This part brings the weight of a measuring table down into the piston of an air spring, and lets the piston rock beneath it. Four springs per table and 40 tables a year make 160. Depths are from the underside of the load plate above.

- The load plate is 12 mm thick with an M8 thread through its middle. A stone slab lies on it, so nothing may stand above its top.
- The lower end carries a hard 25 mm steel ball, whose lowest point is 59 mm deep. The ball must stay on when this part is lifted out.
- The ball stands in a well of 40 mm bore.
- A rubber ring of 28 mm bore and 5 mm cord sits on the part 36 mm deep. It is a soft side stop and should stand about 0.8 mm clear of the well.
- The worst load is 6.4 kN, downward: the full 5.5 bar on the piston's effective diameter of 122 mm.

The load is simple compression, so the details at the two ends matter more than strength. The rod is turned from C45 and zinc plated.

The body is 35 mm in diameter and 51 mm long. That leaves 5 mm of wall around the ball and 2.5 mm to the well. Its broad upper shoulder bears on the load plate, so the thread only holds the parts together. The M8 stud is 11 mm long and ends 1 mm below the plate's top. A 2 mm neck at its root lets the shoulder seat fully.

The ball is pressed into a 24.93 mm cup, and 0.07 mm of interference keeps it there. Its widest part lies 4.5 mm inside, so 8 mm stands out and makes up the 59 mm. The load does not rest on that press fit. The ball bears on the cone left by the drill, around a circle of about 13 mm.

The groove for the rubber ring is 28.4 mm across, which puts the ring at 38.4 mm, 0.8 mm clear all round. The section there sees 6400/(π × (14.2² − 6.4²)), about 13 MPa.

The model, in build123d:

```python
"""Rod, ball end down. z = 0 is its lower end; the load plate's underside is at z = 51.

TOP_Z, RING_Z, LOAD_Z, PISTON_Z, BALL_Z and ROD_Z are heights over the underside of the air spring's base.
"""

from math import sqrt
from build123d import *

UP = (Align.CENTER, Align.CENTER, Align.MIN)
DOWN = (Align.CENTER, Align.CENTER, Align.MAX)
EDGE = 0.5
CONE = 0.3  # height of a 118 degree drill point, in diameters
SLAB_T = 254
SLAB_TOP = 864
SLAB_Z = SLAB_TOP - SLAB_T
RAIL_TOP = 500
PLATE_T = 12
BASE_Z = RAIL_TOP + PLATE_T
CHAMBER_H = 46
TOP_Z = PLATE_T + CHAMBER_H
TOP_T = 6
RING_Z = TOP_Z + TOP_T
LOAD_Z = SLAB_Z - BASE_Z - PLATE_T
STROKE = 14
PISTON_Z = RING_Z - STROKE / 2
WELL_DEPTH = 36
ANVIL_T = 7
DISH_DEPTH = 1
BALL_D = 25
BALL_Z = PISTON_Z - WELL_DEPTH + ANVIL_T - DISH_DEPTH + BALL_D / 2
ROD_D, ROD_L, ROD_STUD, ROD_LEAD, ROD_STUD_L, ROD_NECK = 35, 51, 8, 1.25, 11, (6.2, 2)  # M8, set with thread-locking compound
ROD_Z = LOAD_Z - ROD_L
GROOVE_D = 28.4
GROOVE_W = 6
GROOVE_Z = 12
CUP_D, CUP_DEPTH, CUP_DRILL = 24.93, 9, 24.5
CUP_TIP = BALL_Z - ROD_Z + BALL_D / 2 * sqrt(1 + (2 * CONE) ** 2)  # the ball bears on the drill's cone


def drilled(d, depth, tap=0, tap_depth=0):
    """Cuts a blind hole downward at the current locations, with the drill's point and a tapped part."""
    Cylinder(d / 2, depth, align=DOWN, mode=Mode.SUBTRACT)
    with Locations((0, 0, -depth)):
        Cone(0, d / 2, CONE * d, align=DOWN, mode=Mode.SUBTRACT)
    if tap:
        Cylinder(tap / 2, tap_depth, align=DOWN, mode=Mode.SUBTRACT)


def rims(part, d):
    """The circular edges of that diameter, lowest first."""
    return part.edges().filter_by(GeomType.CIRCLE).filter_by(lambda e: abs(2 * e.radius - d) < 0.01).sort_by(Axis.Z)


def sleeve(outside, bore, length):
    with BuildPart() as part:
        Cylinder(outside / 2, length, align=UP)
        Hole(bore / 2)
    return part.part


with BuildPart() as rod:
    Cylinder(ROD_D / 2, ROD_L, align=UP)
    with Locations((0, 0, ROD_L)):
        Cylinder(ROD_STUD / 2, ROD_STUD_L, align=UP)
        add(sleeve(ROD_STUD, *ROD_NECK), mode=Mode.SUBTRACT)
    chamfer(rims(rod, ROD_STUD)[-1], ROD_LEAD * 0.8)
    chamfer(rims(rod, ROD_D)[0], 2 * EDGE)
    with Locations((0, 0, GROOVE_Z)):
        add(sleeve(ROD_D, GROOVE_D, GROOVE_W), mode=Mode.SUBTRACT)
    with Locations(Rot(X=180)):
        Hole(CUP_D / 2, CUP_DEPTH)
        drilled(CUP_DRILL, CUP_TIP - CONE * CUP_DRILL)

result = rod.part
```
